Eight short legs hold up a sheet cutter: six under the pallet changer's side beams and two at the front of the bed. One design should serve all, 800 a year.

Heights are from the floor. Each leg stands on a foot plate whose top is at 75 mm. The levelling jack isn't under the leg but 130 outboard of its axis, so that a spanner reaches it.

The six end under a beam at 295. Inside that beam, stiffening ribs 6 thick stand 57.5 to each side of the leg's axis. The other two have nothing on top: they are held by one side only, against an upright plate whose lower edge is at 150.

A loaded pallet and the changer put 35 kN on one side of the changer. Reckon with half of it, 18 kN, on one leg, and with all of it if the other jacks are badly set.

Two of the legs are held by their side, which calls for a flat face. Square hollow section has one, and sawing it to 220 mm is the only work before welding.

The size is 120 x 120, so that two walls stand under the beam's ribs and the load passes from wall to rib instead of bending the beam's floor. On the bed's upright plate one side laps 145 high.

The offset jack bends the leg. At 18 kN, 18,000 x 130 / 116,000 mm³ = 20 MPa, plus 5 from the direct load. With a whole side's 35 kN on one leg it comes to about 50. The wall is 8 thick and the steel S355, a usual grade for hollow section, so a badly set jack does the leg no harm.

The part in CadQuery (millimetres):

```python
"""Leg."""

import cadquery as cq

LEG_LOW = 75
CHANGER_Z = (295, 745)
LEG = 120


def box_tube(span, size, wall):
    """Cold-formed hollow section, EN 10219."""
    low, high = min(span), max(span)
    outer = (
        cq.Workplane("XY", origin=(0, 0, low))
        .rect(*size)
        .extrude(high - low)
        .edges("|Z")
        .fillet(2 * wall)
    )
    bore = (
        cq.Workplane("XY", origin=(0, 0, low))
        .rect(size[0] - 2 * wall, size[1] - 2 * wall)
        .extrude(high - low)
        .edges("|Z")
        .fillet(wall)
    )
    return outer.cut(bore)


LEG_T = 8

leg = box_tube((LEG_LOW, CHANGER_Z[0]), (LEG, LEG), LEG_T)

result = leg
```
